Two 6000 ball bearings (26 mm outside, 8 mm wide) guide the vertical intermediate shaft of a robot's roll drive, and this housing holds them in a 4 mm steel bracket with a 34 mm hole and four M4 threads on a 42 mm circle. With the bracket's upper face as zero, the shaft puts the lower bearing's underside at −5.5 mm and the upper one's top at 22.5 mm, with a 12 mm spacer between their inner rings. Below the bracket two belts pull in opposite directions at peak, 350 N at −22 mm and 105 N at −42 mm, at up to 1,330 rpm; board pillars leave a 54 mm circle free above it. 500 a year, dry and under a cover.

Both belts hang below the bearings, so their pull levers on the pair. With 20 mm between the bearings' middles, the lower one carries about 390 N and the upper about 150 N at peak, before belt tension. That is light for a 6000, and for aluminium seats.

The housing is turned from 6061-T6 and anodised. It hangs through the bracket, with a 33.8 mm spigot in the 34 mm hole, so that the lower bearing comes as near the belts as the shaft allows. A flange 50 mm across and 5 mm thick lies on the bracket and stays inside the pillars.

Each bearing is pressed in from its own end against a web with a 22 mm bore. The web is 12 mm long, the same as the spacer, so tightening the shaft does not load the balls. The seats are 0.008 mm under size for a light press, with 4 mm of wall round them. They must be masked from the anodising: a coat 0.01 mm thick would close them by about 0.01 mm more.

CAD program (build123d, mm):

```python
"""Idler housing, upright on the shaft's axis; the bracket's upper face lies at z = 67."""

import math
from typing import NamedTuple
from build123d import *

OUTER_LENGTH = 300
PITCH = {3: 0.5, 4: 0.7, 5: 0.8, 6: 1, 8: 1.25, 10: 1.5, 32: 1.5}  # ISO metric threads
CLEAR = {3: 3.4, 4: 4.5, 5: 5.5, 6: 6.6, 8: 9, 10: 11}  # ISO 273 medium
BEARING_TIGHT = 0.008  # J7
SHEET_PLAY = 0.2
LEAD_IN = 0.5


class Belt(NamedTuple):
    """A 3GT stage: teeth of the small and the large pulley and of the belt; width; height of its middle."""
    small: int
    large: int
    teeth: int
    width: float
    z: float


BELT_PITCH = 3
ROLL_BELT = Belt(18, 72, 150, 15, 45)
PULLEY_PLAY = 2
PULLEY_FLANGE = 1
PULLEY_HUB = 7
IDLER_BEARING = (10, 26, 8, 15.1)  # 6000: bore, outside, width, inner ring
IDLER_HOUSING_D, IDLER_HOUSING_L, IDLER_WEB_D = 34, 28, 22
IDLER_FLANGE_D, IDLER_FLANGE_T, IDLER_PCD = 50, 5, 42
HAT_TOPS = {"roll": 47, "idler": 67, "lift": 72}
DOWN = (Align.CENTER, Align.CENTER, Align.MAX)


def polar(radius, degrees, centre=(0, 0)):
    return centre[0] + radius * math.cos(math.radians(degrees)), centre[1] + radius * math.sin(math.radians(degrees))


def circle_of(pcd, count, first=0, centre=(0, 0)):
    return [polar(pcd / 2, first + k * 360 / count, centre) for k in range(count)]


class Holes(NamedTuple):
    """Like holes in one face. spots: their centres on that face; side: the way it looks; depth: of the thread, if tapped."""
    spots: list
    side: tuple
    d: float
    depth: float
    kind: str = "drilled"  # or tapped, reamed, countersunk
    through: bool = True
    head: tuple = (0, 0)  # counterbore or countersink: diameter, depth

    def places(self, lift=0):
        """Where screws stand, so far above the seat of their heads."""
        sunk = 0 if self.kind == "countersunk" else self.head[1]
        return [Plane(spot, z_dir=self.side).location * Pos(0, 0, lift - sunk) for spot in self.spots]


def holes(face, spots, d, depth, kind="drilled", through=True, head=(0, 0)):
    """face: a height with the way it looks (+1 or -1), or a plane."""
    if isinstance(face, Plane):
        return Holes([tuple(face.from_local_coords(s)) for s in spots], tuple(face.z_dir), d, depth, kind, through, head)
    return Holes([(*s, face[0]) for s in spots], (0, 0, face[1]), d, depth, kind, through, head)


def drill(*patterns):
    """Cuts the holes in the piece that is being built."""
    for h in patterns:
        with Locations(*[Plane(spot, z_dir=h.side).location for spot in h.spots]):
            Cylinder(h.d / 2, h.depth, align=DOWN, mode=Mode.SUBTRACT)
            if h.kind == "tapped" and not h.through:
                Cylinder((h.d - PITCH[h.d]) / 2, h.depth + 2 * PITCH[h.d], align=DOWN, mode=Mode.SUBTRACT)
            if h.kind == "countersunk":
                Cone(h.d / 2, h.head[0] / 2, (h.head[0] - h.d) / 2, align=DOWN, mode=Mode.SUBTRACT)
            elif h.head[0]:
                Cylinder(h.head[0] / 2, h.head[1], align=DOWN, mode=Mode.SUBTRACT)


def half_section(*corners):
    """The outline of a round piece from its corners (diameter, z); a third number chamfers that corner, or rounds it if negative."""
    with BuildSketch() as outline:
        with BuildLine():
            Polyline(*[(c[0] / 2, c[1]) for c in corners], close=True)
        make_face()
        for d, z, size in [c for c in corners if len(c) == 3]:
            corner = outline.vertices().sort_by_distance((d / 2, z, 0))[0]
            chamfer(corner, size) if size > 0 else fillet(corner, -size)
    return Plane.XZ * outline.sketch


def pitch_radius(teeth):
    return teeth * BELT_PITCH / (2 * math.pi)


def centres(belt):
    """The distance between the pulleys at which the belt is taut."""
    r1, r2, span = pitch_radius(belt.small), pitch_radius(belt.large), belt.teeth * BELT_PITCH / 2
    for _ in range(30):
        lean = math.asin((r2 - r1) / span)
        span = (belt.teeth * BELT_PITCH - r1 * (math.pi - 2 * lean) - r2 * (math.pi + 2 * lean)) / (2 * math.cos(lean))
    return round(span, 1)


class Hat(NamedTuple):
    """A bracket that straddles the belts: its place, the height of its top, its length."""
    x: float
    top: float
    length: float
    pilot: float
    pcd: float


IDLER_HAT = Hat(OUTER_LENGTH - centres(ROLL_BELT), HAT_TOPS["idler"], 54, IDLER_HOUSING_D, IDLER_PCD)


def hub_middle(belt, hub):
    return belt.z + hub * ((belt.width + PULLEY_PLAY + PULLEY_HUB) / 2 + PULLEY_FLANGE)


IDLER_LOW = hub_middle(ROLL_BELT, 1) + PULLEY_HUB / 2
IDLER_TOP = IDLER_LOW + IDLER_HOUSING_L
IDLER_FLANGE_TOP = IDLER_HAT.top + IDLER_FLANGE_T
IDLER_HOUSING_HOLES = holes((IDLER_FLANGE_TOP, 1), circle_of(IDLER_PCD, 4, 45), CLEAR[4], IDLER_FLANGE_T)
IDLER_SEAT, IDLER_SPIGOT = IDLER_BEARING[1] - BEARING_TIGHT, IDLER_HOUSING_D - SHEET_PLAY
IDLER_HOUSING_PROFILE = ((IDLER_SEAT, IDLER_LOW, LEAD_IN), (IDLER_SPIGOT, IDLER_LOW, LEAD_IN), (IDLER_SPIGOT, IDLER_HAT.top), (IDLER_FLANGE_D, IDLER_HAT.top),
                         (IDLER_FLANGE_D, IDLER_FLANGE_TOP, LEAD_IN), (IDLER_HOUSING_D, IDLER_FLANGE_TOP), (IDLER_HOUSING_D, IDLER_TOP, LEAD_IN), (IDLER_SEAT, IDLER_TOP, LEAD_IN),
                         (IDLER_SEAT, IDLER_TOP - IDLER_BEARING[2]), (IDLER_WEB_D, IDLER_TOP - IDLER_BEARING[2]),
                         (IDLER_WEB_D, IDLER_LOW + IDLER_BEARING[2]), (IDLER_SEAT, IDLER_LOW + IDLER_BEARING[2]))

with BuildPart() as housing:
    revolve(half_section(*IDLER_HOUSING_PROFILE))
    drill(IDLER_HOUSING_HOLES)

result = housing.part
```
